- A shelf inside a mapping tower, above a computer; it carries a lidar interface box.
- Datum: the tower's middle, on top of the supports; x across, y to the rear, in mm.
- Four supports with M3 threads at (±71, ±30).
- The box weighs 75 g, is 80 × 50 and stands at (0, −12). Its ears have M3 clearance holes at (±46, −12).
- The tower is 155 wide and deep inside. The shelf goes in from above.
- Leads up to 6 thick run upright behind the shelf, the nearest with its middle at y 45, and another in front at y −70.
- Dry inside, warm from the computer. Carrying jerks reach 3 g.
- Twelve a year.

With 75 g to carry, strength decides nothing: at 3 g the box weighs 2.2 N. What matters is room for the leads and an easy way in.

The tray is a flat plate of 152 × 76 mm, which leaves 1.5 mm at each side as it goes down. Its rear edge at y 38 stays at least 4 mm clear of the nearest lead, and its front edge is well clear of the other.

I cut it from 1.9 mm 5052 sheet by laser. It needs no bends or threads: the supports have their own, and the box's two screws take nuts from below. All six holes are 3.4 mm. A window of 70 × 36 mm lies under the box, which still rests on a rim 5 mm wide at its ends and 7 mm along its sides. The corners are rounded to 8 mm.

The model, in CadQuery:

```python
"""Tower tray."""

import cadquery as cq

TRAY = 1.9
CLEAR = {2: 2.4, 2.5: 2.9, 3: 3.4, 4: 4.5, 5: 5.5, 6: 6.6}
TOWER_TRAY_SIZE = (152, 76)
TOWER_TRAY_HOLES = [(x, y) for x in (-71, 71) for y in (-30, 30)]
INTERFACE_Y = -12
INTERFACE_EAR = 46

INTERFACE_HOLES = [(-INTERFACE_EAR, INTERFACE_Y), (INTERFACE_EAR, INTERFACE_Y)]

window = (
    cq.Workplane("XY")
    .center(0, INTERFACE_Y)
    .rect(70, 36)
    .extrude(TRAY)
    .edges("|Z")
    .fillet(8)
)

tray = (
    cq.Workplane("XY")
    .rect(*TOWER_TRAY_SIZE)
    .extrude(TRAY)
    .edges("|Z")
    .fillet(8)
    .cut(window)
)

# Round holes
holes = (
    cq.Workplane("XY")
    .pushPoints(TOWER_TRAY_HOLES + INTERFACE_HOLES)
    .circle(CLEAR[3] / 2)
    .extrude(TRAY)
)

result = tray.cut(holes)
```
